- Ties together the free ends of the vanes on a blower wheel, at the air inlet. The wheel turns at 2800 rpm.
- Datum: the wheel's axis.
- 42 steel vanes, evenly spaced, reach from about 93 to 109 mm radius. Each weighs 10 g; this part takes half its pull.
- Each vane ends in a tab, 1.2 mm thick and 1.2 mm long, to be welded. The tab is curved to a 10 mm inside radius about a point 100.5 mm out and 7.5 mm to the side of a radial line. It covers 30° of that curve, from 257.5° to 287.5°.
- Air enters through a 182 mm mouth just in front, which must not be narrowed.
- The welded wheel goes in through a 224 mm hole in the housing's inlet side. Inside, the housing leaves a radius of 120 mm free.
- The welded wheel is balanced in two planes, one of them here.
- 600 a year, without press tools for this part.

Without a ring each vane would be a cantilever. At 2800 rpm it pulls outward with 0.010 x 293² x 0.1 = 86 N, and half of that comes here.

The ring is flat 1.2 mm DC01, laser cut, with a slot for each tab. A slot is 1.4 mm wide, 0.2 mm more than the tab is thick, so 42 tabs go in together and the slots set the vanes' spacing and angle. The sheet is as thick as the tabs are long, so they end flush for welding.

The bore is 186 mm, wider than the inlet's mouth, and the outside 220 mm. That leaves the air's way free, and the wheel passes the housing's hole with 2 mm of room all round.

At a slot 10.8 mm of the 17 mm width remain, or 13 mm². The vanes' pull makes a hoop force of 42 x 43 / 2π = 287 N, which is 22 MPa. The ring's own spin adds about 11 MPa. DC01 yields at 140 MPa or more, which leaves metal to spare for balancing. The wheel is zinc plated after welding.

CAD program (CadQuery, mm):

```python
"""Impeller ring."""

import math

import cadquery as cq

SHEET = 1.2  # thickness of the ring and of the vanes' tabs
WHEEL_D = 220
WHEEL_BORE = 186
BLADES = 42
BLADE_R = 10
BLADE_CENTRE = (100.5, 7.5)
BLADE_TURN = 2.5
BLADE_TAB_ARC = (255, 30)


def blade_section(arc, play=0.0):
    start, sweep_angle = arc[0] - 10 * play, arc[1] + 20 * play
    inner, outer = BLADE_R - play, BLADE_R + SHEET + play

    def at(radius, part):
        angle = math.radians(start + part * sweep_angle)
        return (radius * math.cos(angle), radius * math.sin(angle))

    return (
        cq.Workplane("XY")
        .moveTo(*at(inner, 0))
        .threePointArc(at(inner, 0.5), at(inner, 1))
        .lineTo(*at(outer, 1))
        .threePointArc(at(outer, 0.5), at(outer, 0))
        .close()
    )


def wheel_plate(bore):
    plate = cq.Workplane("XY").circle(WHEEL_D / 2).circle(bore / 2).extrude(SHEET)
    slot = (
        blade_section(BLADE_TAB_ARC, play=0.1)
        .extrude(SHEET, both=True)
        .rotate((0, 0, 0), (0, 0, 1), BLADE_TURN)
        .translate((0, BLADE_CENTRE[1], 0))
        .val()
    )
    slots = (
        cq.Workplane("XY")
        .polarArray(BLADE_CENTRE[0], 0, 360, BLADES)
        .eachpoint(lambda place: slot.moved(place))
    )
    return plate.cut(slots)


result = wheel_plate(WHEEL_BORE)
```
